A small walking robot stands on six of these caps, so twelve are needed a year. Each goes on the tip of a metal leg that ends in a flat shoulder 6 mm wide and 4 mm thick, with a tang 3.6 mm wide, 4 mm thick and 7 mm long in its middle. A 1 mm rubber pad is bonded underneath, and its tread must lie 10 mm below the shoulder. The floor pushes up with as much as 19 N, and with up to 10 N across the leg's flat faces; it is dry and indoors.

The cap has to widen a thin tip and hold it by glue alone. Sintered nylon suits twelve small pieces a year: it needs no tool, and its slightly rough surface gives the adhesive a grip.

The height follows from the pad: 10 − 1 = 9 mm. The socket is 7.5 mm deep, so the shoulder seats before the tang touches bottom, and 1.5 mm of floor remains above the pad. It has 0.2 mm a side for glue, and a 0.3 mm chamfer leads the tang in.

I make the cap 14 mm long across the leg's flat faces, the way in which the side load acts, and 6.5 mm the other way, little more than the tip itself. That leaves 4.8 mm of wall where the tang is pushed and 1.25 mm beside it. The upright edges are rounded to 0.8 mm. It prints with the socket upward.

CAD program (CadQuery, mm):

```python
"""Foot."""

import cadquery as cq

SHIN_THICK = 4
FOOT_LONG, FOOT_WIDE, FOOT_HIGH = 14, 6.5, 9
TANG_WIDE, TANG_LONG, TANG_PLAY = 3.6, 7, 0.4

foot = (
    cq.Workplane("XY")
    .rect(FOOT_WIDE, FOOT_LONG)
    .extrude(-FOOT_HIGH)
    .edges("|Z")
    .fillet(0.8)
)
socket = (
    cq.Workplane("XY")
    .rect(TANG_WIDE + TANG_PLAY, SHIN_THICK + TANG_PLAY)
    .extrude(-(TANG_LONG + 0.5))
)
foot = foot.cut(socket)
mouth = foot.faces(">Z").val().innerWires()[0]
foot = foot.newObject(mouth.Edges()).chamfer(0.3)

result = foot
```
